A motor drive's six capacitor cans lie level across a wet air duct, and the foot of each needs a seat that insulates it, since the case counts as live on a link of up to 800 V. The earthed 1.5 mm sheet behind them has a 12 mm hole on each can's axis; the can, 76.9 mm across and 0.78 kg, ends 3 mm in front of this sheet, give or take 1 mm for the scatter of its length, and is pressed toward it by a clamp at its other end. Neighbouring cans stand 88 mm apart across and 92 mm upward with cooling air between them, transport shocks reach 15 g (115 N a can), and 12,000 seats are needed a year.

The seat must insulate, follow cans of different length and stay in place, all in the wet. EPDM rubber does this in one compression moulding and stands water and warmth.

The floor is 1 mm thick, which still insulates, and unbroken, so it also covers the hole in the sheet. On it stands a ring-shaped bead, 60 mm across and broken into twelve pieces 5 mm long, whose crest is 4 mm above the sheet. A can of nominal length squeezes it by 1 mm. One that is 1 mm short still touches it. One that is 1 mm long ends 2 mm above the sheet. On a floor 2 mm thick it would have to press the bead flat, but rubber only gives way sideways, and the bead's section of 4 mm² would have nowhere to go. The thinner floor leaves 1 mm of height, in which a piece of 30 mm³ spreads from 15 mm² of floor to 30 mm². There is room for that beside the pieces, and in the gaps of over 10 mm between them.

The rubber is soft, 40 Shore A, with a shear modulus of about 0.5 N/mm². At half their height the pieces measure 120 mm² together. Squeezed from 3 mm to 2 mm by a nominal can, they press back with roughly 0.5 × 120 × (1.5² - 1/1.5) = 95 N; squeezed to 1 mm by the longest, with roughly 0.5 × 120 × (3² - 1/3) = 520 N. An unbroken ring would press three times as hard. The clamp's designer is asked to allow for 635 N a can, since a shock adds its 115 N. The sheet bears the 520 N too, and its designer is asked to keep it from bowing, or a short can beside long ones would lose touch.

The wall is 14 mm high and 2.1 mm thick. From the bare case above it to the sheet, a film of water has to creep about 16 mm. The bore fits the can at the floor and opens by 0.8 mm toward the mouth, which guides the can in. Outside, 82 mm leaves 6 mm for air between neighbours.

A hollow peg, tapered from 12 mm to 11.4 mm at its tip, finds its way into the hole and centres the cup.

The part in OpenSCAD (millimetres):

```openscad
// Capacitor cup.

$fn = 180;

DUCT = 135;  // front of the air duct; depths count from the drive's back
GUIDE = 27;  // front face of the sheet behind the cans
MODULE_HEIGHT = 30;
BUS = DUCT + MODULE_HEIGHT;  // level of the cans' terminals
CAN = 76.9;
CAN_LENGTH = 130;
CAN_POST = 5;
CUP_PEG = 12;
CUP_BEAD = 60;
BEAD_SQUEEZE = 1;
BEAD_PIECES = 12;
BEAD_PIECE = 5;  // length of each
CAN_TOP = BUS - CAN_POST;

// Insulates a can's foot; the bead takes up the scatter of its length, and the peg stands in the sheet's hole
// Z = 0 is the sheet's front face, and Z points toward the can
room = CAN_TOP - CAN_LENGTH - GUIDE;
bore = CAN / 2;
peg = CUP_PEG / 2;
bead = CUP_BEAD / 2;
floor = room - 2 * BEAD_SQUEEZE;  // under the longest can, 1 mm of height is left for the bead to spread in
crest = room + BEAD_SQUEEZE;

// The bead is broken up, so that it yields softly; its pieces are rooted in the floor
module bead_pieces() {
    intersection() {
        rotate_extrude()
            polygon([
                [bead - 1.5, floor / 2], [bead + 1.5, floor / 2], [bead + 1.5, floor],
                [bead + 0.5, crest], [bead - 0.5, crest], [bead - 1.5, floor]
            ]);
        for (k = [1 : BEAD_PIECES / 2])  // each bar leaves two pieces, opposite each other
            rotate(k * 360 / BEAD_PIECES)
                cube([CAN, BEAD_PIECE, 3 * crest], center = true);
    }
}

module cup() {
    rotate_extrude()
        polygon([
            [0, 0], [peg - 2.5, 0], [peg - 2.3, -4], [peg - 0.3, -4], [peg, 0],
            [bore + 2.1, 0], [bore + 2.5, 14], [bore + 0.4, 14], [bore, floor],
            [0, floor]
        ]);
    bead_pieces();
}

cup();
```
